- Carries a drone's battery on top and its camera below.
- Datum: tray centre, y fore and aft.
- Hangs on four posts with M3 threads at x ±42.5, y ±52.
- Battery: up to 60 mm wide, lying along y, held by 20 mm straps.
- Camera mount: four M3 screws at x ±25, y ±43.
- Landing legs: 16 mm tubes. When set upright they pass the tray's level with their axes at x ±53.5, y 0.
- Load: 12 N in all, 36 N in a hard landing.
- Damp and dust; low mass and cost.
- 300 a year.

A flat sheet between four posts does the job. I rout it from 1.5 mm phenolic laminate, 96 x 115 mm, so that 5.5 mm of sheet lies beyond each post's centre in both directions.

An upright leg would cut into that outline: its tube reaches in to x = 45.5 mm, and the tray's edge is at 48. A notch at each side goes in to 43.5 mm and leaves 2 mm.

Straps pass through slots 24 mm long and 3.6 mm wide. They stand in pairs, 35.5 and 41.5 mm from the middle, outside the widest pack. More slots across the tray and beside the notches give other places for ties. Heart-shaped windows lighten the middle.

A pack 60 mm wide and over 80 mm long reaches over the camera screws, and on a bare tray even M3 button heads, which stand 1.65 mm above the sheet, would press into its cells. So these screws have button heads and go in from above, and I glue a pad of firm closed-cell foam, 64 x 100 x 3 mm with 8 mm holes round the heads, on the tray under the pack; it holds the pack 1.35 mm clear of them. The pad adds about 2 g and covers the two cross slots at y ±32, so ties go through the other slots.

The part in FreeCAD (millimetres):

```python
"""Tray."""

import math

import FreeCAD as App
import Part
from FreeCAD import Vector

SHEET = 1.5  # thickness
M3_CLEAR = 3.4
STRAP_SLOTS_X, STRAP_SLOT_Y, STRAP_SLOT_W = (35.5, 41.5), (14.5, 38.5), 3.6
TIE_HOLE_AT, TIE_HOLE_D = (38, 44), 5
BIG_HEART, SMALL_HEART = (12, 0, 19, 11.5), (26, 20, -13, 8)  # tip x, tip y, length, half width
TRAY_W, TRAY_L, TRAY_CORNER = 96, 115, 2
NOTCH_X, NOTCH_HALF = 43.5, (7.5, 11.5)
NOTCH_SLOT_X, NOTCH_SLOT_L = 39.5, 21
CROSS_SLOTS_Y, CROSS_SLOT_L, CROSS_SLOT_W = (32, 52), 26, 3
TRAY_HOLES_Y, TRAY_HOLE_D = (-42, -12, 12), 6.5
GIMBAL_HOLE_AT = (25, 43)  # button heads on top, in the holes of a 3 mm foam pad under the battery
POST_AT = (42.5, 52)
QUADRANTS = ((1, 1), (-1, 1), (-1, -1), (1, -1))


def four(x, y):
    return [(sx * x, sy * y) for sx, sy in QUADRANTS]


def both_sides(half):
    """The corners of an outline that is symmetric about x, from those on one side."""
    return [*half, *((x, -y, r) for x, y, r in reversed(half) if y)]


def outline(corners):
    """A face through corners (x, y, radius)."""
    points = [Vector(x, y, 0) for x, y, _ in corners]
    arcs = []
    for i, (_, _, radius) in enumerate(corners):
        corner = points[i]
        back = (points[i - 1] - corner).normalize()
        ahead = (points[(i + 1) % len(points)] - corner).normalize()
        half_angle = back.getAngle(ahead) / 2
        setback = radius / math.tan(half_angle)
        middle = (back + ahead).normalize() * (radius / math.sin(half_angle) - radius)
        arcs.append((corner + back * setback, corner + middle, corner + ahead * setback))
    edges = []
    for i, arc in enumerate(arcs):
        edges.append(Part.LineSegment(arcs[i - 1][2], arc[0]).toShape())
        edges.append(Part.Arc(*arc).toShape())
    return Part.Face(Part.Wire(edges))


def in_quadrants(corners):
    return [outline([(sx * x, sy * y, r) for x, y, r in corners]) for sx, sy in QUADRANTS]


def hearts(tip_x, tip_y, length, half):
    """Heart-shaped windows, mirrored left and right, front and rear."""
    r = half / 3
    corners = both_sides([(0, 0, 1.5), (0.65 * length, half, r), (length, 0.85 * half, r), (0.88 * length, 0, r)])
    return in_quadrants([(tip_x + x, tip_y + y, radius) for x, y, radius in corners])[:4 if tip_y else 2]


def slot(x, y, length, width, rotation=0):
    """A round-ended slot about (x, y), with its overall length."""
    r = width / 2
    c = length / 2 - r
    face = Part.Face(Part.Wire([
        Part.LineSegment(Vector(-c, -r, 0), Vector(c, -r, 0)).toShape(),
        Part.Arc(Vector(c, -r, 0), Vector(c + r, 0, 0), Vector(c, r, 0)).toShape(),
        Part.LineSegment(Vector(c, r, 0), Vector(-c, r, 0)).toShape(),
        Part.Arc(Vector(-c, r, 0), Vector(-c - r, 0, 0), Vector(-c, -r, 0)).toShape(),
    ]))
    face.Placement = App.Placement(Vector(x, y, 0), App.Rotation(Vector(0, 0, 1), rotation))
    return face


def hole(x, y, diameter):
    return Part.makeCylinder(diameter / 2, SHEET, Vector(x, y, 0))


side = both_sides([(NOTCH_X, NOTCH_HALF[0], 2), (TRAY_W / 2, NOTCH_HALF[1], 1.5), (TRAY_W / 2, TRAY_L / 2, TRAY_CORNER)])
side = side[3:] + side[:3]
rim = outline(side + [(-x, -y, r) for x, y, r in side])
windows = hearts(*BIG_HEART) + hearts(*SMALL_HEART)
for slot_x in STRAP_SLOTS_X:
    for x, y in four(slot_x, sum(STRAP_SLOT_Y) / 2):
        windows.append(slot(x, y, STRAP_SLOT_Y[1] - STRAP_SLOT_Y[0], STRAP_SLOT_W, rotation=90))
for x in (-NOTCH_SLOT_X, NOTCH_SLOT_X):
    windows.append(slot(x, 0, NOTCH_SLOT_L, CROSS_SLOT_W, rotation=90))
for y in CROSS_SLOTS_Y:
    for end in (-1, 1):
        windows.append(slot(0, end * y, CROSS_SLOT_L, CROSS_SLOT_W))

holes = [hole(x, y, M3_CLEAR) for x, y in [(0, 0), *four(*POST_AT), *four(*GIMBAL_HOLE_AT)]]
holes += [hole(x, y, TIE_HOLE_D) for x, y in four(*TIE_HOLE_AT)]
holes += [hole(0, y, TRAY_HOLE_D) for y in TRAY_HOLES_Y]

up = Vector(0, 0, SHEET)
tray = rim.extrude(up).cut([window.extrude(up) for window in windows] + holes)

result = tray
Part.show(result)
```
